Two of these connect the AA cells of a toy handset to its leads, 200,000 a year; one meets a plus end, the other a minus end. Current is 40 mA.

Heights are down from the roof of the cell bay; depths are forward from the plane of the slot's back, toward the cell. The slot has cheeks 10.95 mm apart over its first 3 mm, and the bay is 14.9 mm high. A soldered lead waits above the roof, behind an opening 3 mm wide and 1.1 mm deep.

The cell's axis is 7.4 mm down. With a 50.3 mm cell its end lies at a depth of 1.85 mm; the opposite end meets a like contact. Stops in the case hold a shoved cell at 1.65 mm on a minus end and 1.45 mm on a plus. The contact must stay put when cells are pulled out.

It has to be spring, conductor and fastening at once, so I stamp it from 0.2 mm full-hard 301 spring stainless, nickel plated to take solder.

The plate is 11 mm wide and 14.7 mm high, a slight press between the cheeks. A barb on each edge stands out 0.25 mm and digs in against pulling. A 2.4 mm tag goes up through the roof to the lead.

The tongue is cut free inside the plate, 6 mm wide, and bent out 16° near the foot. Its free tip stands at 2.47 mm. Its rate is 3EI/L³, about 4.3 N/mm over 8.1 mm. A 50.3 mm cell presses it 0.62 mm, some 2.7 N, and a shoved plus end 1.02 mm, or 4.4 N. That bends it to about 890 MPa, so the strip must be full-hard 301, which yields near 965 MPa.

Short cells set the bend. Standard AA cells run from 49.5 to 50.5 mm. With 12.5° at both ends the free tips stand 50.05 mm apart, so the shortest misses by 0.55 mm and the handset stays dead. With 16° at both ends they stand 49.06 mm apart, and a 49.5 mm cell presses each by 0.22 mm, about 0.95 N. I ask the designer of the contact opposite for the same 16°: with 12.5° there, the tips stand 49.55 mm apart and the shortest cell still misses by 0.05 mm.

The model, in CadQuery:

```python
"""Cell contact, drawn lying flat: y = 0 is the bay's roof, with the bay toward -y; z = 0 is the slot's back, with the cell toward +z."""

import math
import cadquery as cq

STRIP, CONTACT, TONGUE, TONGUE_ANGLE, TAG = 0.2, (11, 14.7), (6, 8.8), 16, (2.4, 5)  # full-hard 301; the angle reaches a 49.5 mm cell
CONTACT_BARB = [(0, -0.6), (0.25, -2), (0, -2.1)]  # on both edges; it digs into the cheeks of the slot

TONGUE_ROOT, TONGUE_BEND, TONGUE_SLOT = -CONTACT[1] + 1.2, 5 * STRIP, 0.7
width = CONTACT[0]
centre = (TONGUE_ROOT + 0.5, STRIP + TONGUE_BEND)


def on_bend(r, angle):
    a = math.radians(angle)
    return centre[0] + r * math.sin(a), centre[1] - r * math.cos(a)


edge = [
    (TAG[0] / 2, TAG[1]),
    (TAG[0] / 2, 0),
    (width / 2, 0),
    *[(width / 2 + u, v) for u, v in CONTACT_BARB],
    (width / 2, -CONTACT[1]),
]
slot = (TONGUE[0] + 2 * TONGUE_SLOT, TONGUE[1] + TONGUE_SLOT)

strip = (
    cq.Workplane("XY")
    .polyline(edge + [(-x, y) for x, y in reversed(edge)])
    .close()
    .moveTo(0, TONGUE_ROOT + slot[1] / 2)
    .rect(*slot)
    .extrude(STRIP)
)

tongue = (
    cq.Workplane("YZ")
    .moveTo(TONGUE_ROOT, 0)
    .lineTo(centre[0], 0)
    .threePointArc(on_bend(TONGUE_BEND + STRIP, TONGUE_ANGLE / 2), on_bend(TONGUE_BEND + STRIP, TONGUE_ANGLE))
    .polarLine(TONGUE[1] - 0.7, TONGUE_ANGLE)
    .polarLine(STRIP, TONGUE_ANGLE + 90)
    .lineTo(*on_bend(TONGUE_BEND, TONGUE_ANGLE))
    .threePointArc(on_bend(TONGUE_BEND, TONGUE_ANGLE / 2), (centre[0], STRIP))
    .lineTo(TONGUE_ROOT, STRIP)
    .close()
    .extrude(TONGUE[0] / 2, both=True)
)

result = strip.union(tongue)
```
